Press cylinder, hot air gun and tape reel of a seam sealing machine all meet at this part, on top of the press head.
- Origin: x right from the roller's middle, y rear from the press rod, z up from the housing's top.
- Housing below: x = 6 to 46, y = ±52; M6 threads at x = 16 and 36, y = ±39. Its top is solid where x > 34 and y < -17.
- Cylinder above: axis x = 19, M6 threads 38 square. It pushes upwards with 628 N. Its rod's coupling, a 17.5 mm hexagon, rises to z = 9.
- Gun slide below: M6 threads at x = -39 and -23, y = -41, adjustable 4 each way along y.
- Waste pipe above: M5 screws at x = -40 and -22, y = -16.
- Tape bar: 4.76 rod at x = -31, y = -31.
- Reel arm: against x = -50; M5 screws at y = 22 and 42, z = 8.
- M4 cable clips, z = 8: rear face x = -22, left face y = -26.
- 300 a year.

Nearly every neighbour bolts on from above or below, so a flat plate does the work: 96 × 104 × 15.88 mm, milled from 6061-T6 on both faces and painted. It covers the housing and reaches 56 mm past it to the left, where gun, waste pipe and reel are fixed.

The cylinder's 628 N pulls on four M6 screws, 157 N each. Their heads are sunk 6.5 mm into the underside, because one of them lies over solid housing. The four screws into the housing are sunk from above. Under each head 9.4 mm of metal remains.

The rod's hole is 22 mm. The coupling measures 20.2 mm over its corners and so passes with 0.9 mm all round.

Two slots, 6.6 × 14.6 mm, let the gun's slide move 4 mm each way towards the nip. The plate's thickness also leaves more than 5 mm of metal on both sides of the M5 threads in its left edge. The edge threads are tapped in a jig.

CAD program (CadQuery, mm):

```python
"""Head cap."""

import cadquery as cq

FIVE_EIGHTHS = 15.88
PITCHES = {3: 0.5, 4: 0.7, 5: 0.8, 6: 1, 8: 1.25, 12: 1.75}
ARM_X = 8
NIP_X = -38
HOUSING_X = (6, ARM_X - NIP_X)
HOUSING_W = 104
HOUSING_Z = (88, 228)
CAP_X = -50
CAP_TIE = (-22, 236)
TUBE_TIE = (CAP_X, -26, CAP_TIE[1])  # the air tubes pass the head on its cool cap, 95 from the waste air pipe
CAP_SCREWS = [(x, y) for x in (16, 36) for y in (-39, 39)]
PRESS_X = 19
PRESS_HOLES = [(a * 38 / 2, b * 38 / 2) for a in (-1, 1) for b in (-1, 1)]
CAP_SINK = 6.5
REACH_SCREWS = [(-39, -41), (-23, -41)]
SLIDE_TAKE_UP = 8
STAY_SCREWS = [(-40, -16), (-22, -16)]
REEL_ARM_SCREWS = [(22, 236), (42, 236)]
TAPE_BAR_AT = (-31, -31)


def tapped(d, at, way, depth):
    """A blind thread, drilled three pitches deeper, that ends in the drill's point."""
    core = round(d - PITCHES[d], 1)
    deep = depth + 3 * PITCHES[d]
    up = cq.Vector(0, 0, 1)
    return (
        cq.Workplane(cq.Plane(origin=at, xDir=up, normal=up.cross(cq.Vector(*way))))
        .polyline([
            (0, 0),
            (d / 2, 0),
            (d / 2, depth),
            (core / 2, depth),
            (core / 2, deep),
            (0, deep + 0.3 * core),
        ])
        .close()
        .revolve(360, (0, 0), (0, 1))
    )


piece = (
    cq.Workplane("XY")
    .box(HOUSING_X[1] - CAP_X, HOUSING_W, FIVE_EIGHTHS, centered=(False, True, False))
    .translate((CAP_X, 0, 0))
)
piece = (
    piece.faces(">Z").workplane(origin=(0, 0, 0))
    .pushPoints([(PRESS_X, 0)]).hole(22)
    .faces(">Z").workplane(origin=(0, 0, 0))
    .pushPoints(CAP_SCREWS).cboreHole(6.6, 11, CAP_SINK)
    .faces("<Z").workplane(origin=(0, 0, 0))
    .pushPoints([(PRESS_X + x, y) for x, y in PRESS_HOLES]).cboreHole(6.6, 11, CAP_SINK)
    .faces(">Z").workplane(origin=(0, 0, 0))
    .pushPoints(REACH_SCREWS).slot2D(6.6 + SLIDE_TAKE_UP, 6.6, 90).cutThruAll()
    .faces(">Z").workplane(origin=(0, 0, 0))
    .pushPoints(STAY_SCREWS).hole(5)
    .faces(">Z").workplane(origin=(0, 0, 0))
    .pushPoints([TAPE_BAR_AT]).hole(4.8)
)
for y, z in REEL_ARM_SCREWS:
    piece = piece.cut(tapped(5, (CAP_X, y, z - HOUSING_Z[1]), (1, 0, 0), 13))
piece = piece.cut(tapped(4, (CAP_TIE[0], HOUSING_W / 2, CAP_TIE[1] - HOUSING_Z[1]), (0, -1, 0), 8))
piece = piece.cut(tapped(4, (TUBE_TIE[0], TUBE_TIE[1], TUBE_TIE[2] - HOUSING_Z[1]), (1, 0, 0), 8))

result = piece
```
